- Locates a battery pack on a drone's flat deck; a separate bar holds the pack down.
- Datum: pack centre, on the deck; +y is the pack's outer end.
- Pack: 210 mm in x, 300 mm in y, 17.5 kg, lowered in by gloved hands. It stands on two runners along y, centred at x = ±90, each 20 mm wide, 220 mm long and 3 mm high; the screws' heads must fit under the rest of it.
- Two noses, 20 mm wide, stand out of its +y end at x = ±50, from 12 mm above the deck. They must prevent fitting it the wrong way round.
- M4 threads in the deck: (94, 126), (-94, 126), (94, -126) and (-70, -59).
- A service hatch must stay clear: 100 × 52 mm with a 2.5 mm lip all round, centre (-92, -132), long side at 45 degrees toward the pack's centre.
- Level load: 172 N at 1 g.
- 100 a year.

The pack needs guiding and holding sideways only, so a shallow sheet tray does. I cut it from 1.5 mm 5052-H32, which bends well to a 2 mm inner radius.

- **Walls:** upright to 30 mm, with 0.5 mm of play round the pack. Above that, a 10 mm lip leans out by 30 degrees and leads the pack in.
- **Corner:** the floor is cut off at 45 degrees toward the hatch, which leaves about 7 mm to its lip. A 16 mm strap runs along the cut and takes the fourth screw.
- **Notches:** two of 24 mm in the +y wall let the noses in; turned round, one nose meets the opposite wall, which has no notch.
- **Window:** the middle of the floor carries nothing and is cut out.

The cut leaves one wall only 87 mm long. Even with 172 N at the top of its upright part, 27 mm above the bend, it sees 142 MPa, under the sheet's yield of about 190 MPa. Walls stop short of the corners, so each bends freely.

The model, in FreeCAD:

```python
"""Mirrored tray."""

import math
import FreeCAD as App
import Part
from FreeCAD import Vector

CLEAR = {3: 3.4, 4: 4.5, 5: 5.5, 6: 6.6, 8: 9, 10: 11}
PACK = (210, 300, 158)
TRAY_T, TRAY_BEND, TRAY_WALL, TRAY_PLAY, TRAY_RELIEF = 1.5, 2, 30, 0.5, 4
TRAY_FLARE, FLARE_ANGLE = 10, 30
KEY_X, KEY_WIDTH, KEY_Z, KEY_PLAY = 50, 20, 12, 2  # two noses on the pack's outer end, and their notches in the tray
TRAY_WINDOW, TRAY_SCREW, TRAY_STRAP_SCREW = (156, 268, 12), (94, 126), (70, -59)
TRAY_CORNER, TRAY_STRAP = 112, 16  # the corner toward the service hatch is cut off, clear of its lip
SIDES = (1, -1)


def polar(radius, angle):
    return radius * math.cos(math.radians(angle)), radius * math.sin(math.radians(angle))


def corners(x, y):
    return [(x, y), (-x, y), (-x, -y), (x, -y)]


def rounded(points):
    """A flat outline whose corners (x, y, r) are rounded by r."""
    places = [Vector(p[0], p[1], 0) for p in points]
    bends = []
    for i, corner in enumerate(places):
        radius = points[i][2] if len(points[i]) > 2 else 0
        before = (places[i - 1] - corner).normalize()
        after = (places[(i + 1) % len(places)] - corner).normalize()
        half = before.getAngle(after) / 2
        length = radius / math.tan(half)
        middle = corner + (before + after).normalize() * (radius / math.sin(half) - radius)
        bends.append((radius, corner + before * length, middle, corner + after * length))
    edges = []
    for i, (radius, start, middle, end) in enumerate(bends):
        if radius:
            edges.append(Part.Arc(start, middle, end).toShape())
        edges.append(Part.LineSegment(end, bends[(i + 1) % len(bends)][1]).toShape())
    return Part.Face(Part.Wire(edges))


def holes(points, diameter):
    return [Part.makeCylinder(diameter / 2, TRAY_T + 2, Vector(x, y, -1)) for x, y in points]


TRAY_HOLES = corners(*TRAY_SCREW)[:3] + [TRAY_STRAP_SCREW]
TRAY_FLAT = [size / 2 + TRAY_PLAY - TRAY_BEND for size in PACK[:2]]
TRAY_WALLS = [(TRAY_FLAT[turn % 2], TRAY_RELIEF - TRAY_FLAT[1 - turn % 2] + TRAY_CORNER * (turn == 0), TRAY_FLAT[1 - turn % 2] - TRAY_RELIEF - TRAY_CORNER * (turn == 3)) for turn in range(4)]


def tray_floor():
    def cut_corner(x, y, cut, *radius):
        return rounded([(*point, *radius) for point in corners(x, y)[:3] + [(x - cut, -y), (x, cut - y)]])

    x, y, radius = TRAY_WINDOW[0] / 2, TRAY_WINDOW[1] / 2, TRAY_WINDOW[2]
    floor = cut_corner(*TRAY_FLAT, TRAY_CORNER).extrude(Vector(0, 0, TRAY_T))
    window = cut_corner(x, y, round(TRAY_CORNER + x + y - sum(TRAY_FLAT) + TRAY_STRAP * math.sqrt(2)), radius)
    window.translate(Vector(0, 0, -1))
    return floor.cut([window.extrude(Vector(0, 0, TRAY_T + 2))] + holes(TRAY_HOLES, CLEAR[4]))


def wall_section(edge):
    """The bent and flared sheet, with x outward and y up."""
    reach, rise = polar(TRAY_FLARE, 90 - FLARE_ANGLE)
    across, down = polar(TRAY_T / 2, FLARE_ANGLE)
    inner, outer = edge + TRAY_BEND, edge + TRAY_BEND + TRAY_T
    wall = edge + TRAY_BEND + TRAY_T / 2
    miter = TRAY_T / 2 * math.tan(math.radians(FLARE_ANGLE / 2))
    return rounded([
        (edge - 1, 0),
        (outer, 0, TRAY_BEND + TRAY_T),
        (outer, TRAY_WALL - miter, TRAY_BEND),
        (wall + reach + across, TRAY_WALL + rise - down),
        (wall + reach - across, TRAY_WALL + rise + down),
        (inner, TRAY_WALL + miter, TRAY_BEND + TRAY_T),
        (inner, TRAY_T, TRAY_BEND),
        (edge - 1, TRAY_T),
    ])


def make_battery_tray():
    """Four walls bent up from a floor with a window, and flared to guide the pack in."""
    walls = []
    for turn, (edge, start, end) in enumerate(TRAY_WALLS):
        wall = wall_section(edge).extrude(Vector(0, 0, end - start))
        wall.rotate(Vector(0, 0, 0), Vector(1, 0, 0), 90)
        wall.translate(Vector(0, end, 0))
        wall.rotate(Vector(0, 0, 0), Vector(0, 0, 1), 90 * turn)
        walls.append(wall)
    part = tray_floor().multiFuse(walls).removeSplitter()
    width = KEY_WIDTH + 2 * KEY_PLAY
    notches = [
        Part.makeBox(width, 2 * TRAY_FLARE, TRAY_WALL + TRAY_FLARE,
                     Vector(side * KEY_X - width / 2, PACK[1] / 2 - TRAY_FLARE, KEY_Z - KEY_PLAY))
        for side in SIDES
    ]
    return part.cut(notches).removeSplitter()


tray = make_battery_tray()

result = tray.mirror(Vector(0, 0, 0), Vector(1, 0, 0))
Part.show(result)
```
